A 10.1 inch touch screen sits on the sloping front of a shop robot. We need the frame that holds it, 3,000 a year.

- The screen has a cover glass of 244 × 162 × 1.1 mm with 28 mm corners. Behind the glass is a display of 224 × 142 × 5.5 mm.
- The frame stands on a flat, 3 mm thick, which leans back 27 degrees from the upright. A seam between two covers crosses this flat and should be hidden.
- The flat has four 3.8 mm holes. From the screen's middle they are 121 mm to each side, 36 mm above and 40 mm below. They can be reached from behind.
- Near the frame's corners the body is round and falls up to about 10 mm behind the flat. No gap may show there.
- The public presses on the screen and wipes it. No screws should be visible, and no sharp edges.

The frame is moulded in black ABS, 262 × 180 mm with 44 mm corners, which leaves a border of 9 mm along the glass's sides and 6.1 mm at its corners. It stands 11 mm high, with sides that taper 7 degrees and a 3 mm rounded front edge.

The glass lies in a rebate 1.2 mm deep and 0.3 mm larger all round, so it ends flush and is bonded there. Below the rebate 1.8 mm of the 3 mm front remains as a ledge. The display passes through an opening with 1 mm of play on each side. The display's corners are square, so the opening's corners are rounded to only 1 mm, which gives the display 1 mm there too. Corners of 3 mm would leave it 0.17 mm, and the glass alone can shift by 0.3 mm. At the glass's corners the ledge is still 1.8 mm wide.

Four bosses with 2.3 mm holes take 2.9 mm tapping screws from behind, so nothing shows. Two of them grip the cover above the seam and two the one below.

To close the corners, the rim runs on behind the flat as a skirt, drawn 14 mm deep. Its edge is cut to the round body with 0.2 mm of play, which leaves about 10 mm at the deepest place. Nothing is undercut from front to back, so the mould needs no slides.

The model, in build123d:

```python
"""Bezel. It is drawn lying on its back: the origin is the screen's middle on the flat, y points up the flat and z out through the glass. BODY_ROWS and SCREEN are in the robot's coordinates."""

import math
from functools import cache
from build123d import *

BODY_ROWS = (
    (160, 197, -221, 220, 0, 2.7, 2.7),
    (225, 193, -213, 220, 0, 2.7, 2.7),
    (330, 188, -199, 220, 0, 2.7, 2.7),
    (520, 182, -160, 220, 20, 2.7, 2.9),
    (700, 177, -110, 218, 45, 2.6, 3.1),
    (880, 169, -60, 215, 70, 2.6, 3.4),
    (960, 164, -42, 214, 78, 2.6, 3.6),
    (1015, 153, -32, 205, 80, 2.6, 3.6),
    (1046, 137, -22, 191, 80, 2.6, 3.6),
    (1062, 120, -8, 178, 84, 2.6, 3.6),
    (1076, 92, 30, 159, 93, 2.6, 3.6),
    (1085, 50, 76, 136, 106, 2.6, 3.6),
)
BODY_LEVELS = (*range(160, 1001, 24), 1020, 1036, 1050, 1062, 1071, 1077, 1081, 1085)
WALL = 3
DRAFT = 1
LEAN = 0.8
PLAY = 0.2
FAR = 300  # beyond every cover
SCREEN_TILT = 27
SCREEN = Plane((0, 175, 992), (-1, 0, 0), (0, math.cos(math.radians(SCREEN_TILT)), math.sin(math.radians(SCREEN_TILT))))
BEZEL, BEZEL_H, BEZEL_SKIRT, GLASS, PANEL = (262, 180, 44), 11, 14, (244, 162, 28), (224, 142)  # 10.1 inch screen
BEZEL_SCREWS = [(u, v) for u in (-121, 121) for v in (-40, 36)]


def level(z):
    return Plane.XY.offset(z)


def grown(face, by):
    wider = Face(face.outer_wire().offset_2d(by)) if by else face
    return wider if wider.normal_at().Z > 0 else -wider


def flare(face, plane, start, end, true_at, draft):
    """A prism that has the face's size at true_at, and widens along the plane's normal by its draft."""
    return Solid.make_loft([(plane.offset(w) * grown(face, (w - true_at) * math.tan(math.radians(draft)))).outer_wire() for w in (start, end)], ruled=True)


def peg(at, way, d, length, draft=DRAFT):
    """A round boss or core pin that is d across at its start and widens by its draft."""
    return Solid.make_cone(d / 2, d / 2 + length * math.tan(math.radians(draft)), length, Plane(at, z_dir=way)) if draft else Solid.make_cylinder(d / 2, length, Plane(at, z_dir=way))


def brick(x0, x1, y0, y1, z0, z1):
    return Solid.make_box(abs(x1 - x0), abs(y1 - y0), abs(z1 - z0), Plane((min(x0, x1), min(y0, y1), min(z0, z1))))


def row_at(rows, z):
    """The sizes at height z, on smooth curves through the rows that never overshoot them."""
    rates = [[(v - u) / (b[0] - a[0]) for u, v in zip(a, b)] for a, b in zip(rows, rows[1:])]
    slopes = [rates[0], *([2 * p * q / (p + q) if p * q > 0 else 0 for p, q in zip(a, b)] for a, b in zip(rates, rates[1:])), rates[-1]]
    k = sum(z > row[0] for row in rows[1:-1])
    h = rows[k + 1][0] - rows[k][0]
    t = (z - rows[k][0]) / h
    return [(1 + 2 * t) * (1 - t) ** 2 * a + t * (1 - t) ** 2 * h * p + t * t * (3 - 2 * t) * b + t * t * (t - 1) * h * q for a, b, p, q in zip(rows[k], rows[k + 1], slopes[k], slopes[k + 1])][1:]


def girth(rows, z, inset, crease=True):
    """The level outline at z, inset square to the skin. Both halves lean in from the widest line, for draft."""
    a, rear, front, mid, *powers = row_at(rows, z)
    da, dr, df = (inset * math.hypot(1, (v - u) / 4) for u, v in zip(row_at(rows, z)[:3], row_at(rows, z + 4)[:3]))
    a, edges, steps = a - da, [], 16
    for deep, n in zip((rear + dr - mid, front - df - mid), powers):
        lean, spots = math.tan(math.radians(LEAN)) * abs(deep), []  # a faint crease at the parting
        for k in range(steps + 1):
            c, s = math.cos(k * math.pi / steps), abs(math.sin(k * math.pi / steps))
            r = (abs(c) ** n + s ** n) ** (-1 / n)
            spots.append(Vector((a - lean * r * s) * r * c, mid + deep * r * s, z))
        edges.append(Edge.make_spline(spots, [Vector(-lean * crease, way * deep) * (math.pi / steps) for way in (1, -1)], parameters=list(range(steps + 1)), scale=False))
    return Wire(edges)


@cache
def body(inset=0):
    return Solid.make_loft([girth(BODY_ROWS, z, inset) for z in BODY_LEVELS if z <= BODY_LEVELS[-1] - inset])


def moulding(forms, *cuts):
    """A moulded piece: its outside, less its inside, less what slides and drills take."""
    outside, inside = forms
    with BuildPart() as piece:
        add(outside)
        add(inside, mode=Mode.SUBTRACT)
        if cuts:
            add(list(cuts), mode=Mode.SUBTRACT)
    return piece.part


def bezel_forms():
    with BuildPart() as outside:
        with BuildSketch() as rim:
            RectangleRounded(*BEZEL)
        extrude(amount=1.5)
        extrude(outside.faces().sort_by(Axis.Z)[-1], BEZEL_H - 1.5, taper=7)
        fillet(outside.edges().group_by(Axis.Z)[-1], 3)
        add(flare(rim.sketch.face(), Plane.XY, -BEZEL_SKIRT, 0, 0, -DRAFT))
        with BuildSketch(level(BEZEL_H)):  # rebate for the cover glass
            RectangleRounded(GLASS[0] + 0.6, GLASS[1] + 0.6, GLASS[2] + 0.3)
        extrude(amount=-1.2, mode=Mode.SUBTRACT)
        with BuildSketch(level(BEZEL_H)):
            RectangleRounded(PANEL[0] + 2, PANEL[1] + 2, 1)  # the display's corners are square
        extrude(amount=-5, mode=Mode.SUBTRACT)
    with BuildPart() as inside:
        with BuildSketch() as hollow:
            RectangleRounded(BEZEL[0] - 5, BEZEL[1] - 5, BEZEL[2] - 2.5)
        extrude(amount=BEZEL_H - WALL, taper=6)
        add([peg((u, v, 0), (0, 0, 1), 6, BEZEL_H) for u, v in BEZEL_SCREWS], mode=Mode.SUBTRACT)
        add([peg((u, v, 0), (0, 0, 1), 2.3, BEZEL_H - WALL, -0.5) for u, v in BEZEL_SCREWS])
        add(flare(hollow.sketch.face(), Plane.XY, -BEZEL_SKIRT, 0, 0, -DRAFT))
        add(Pos(0, 0, PLAY) * SCREEN.to_local_coords(body()) & brick(-FAR, FAR, -FAR, FAR, -BEZEL_SKIRT, 0))  # its skirt ends on the round shell
        add(brick(-FAR, FAR, -FAR, FAR, -50, -BEZEL_SKIRT))
    return outside.part, inside.part


result = moulding(bezel_forms())
```
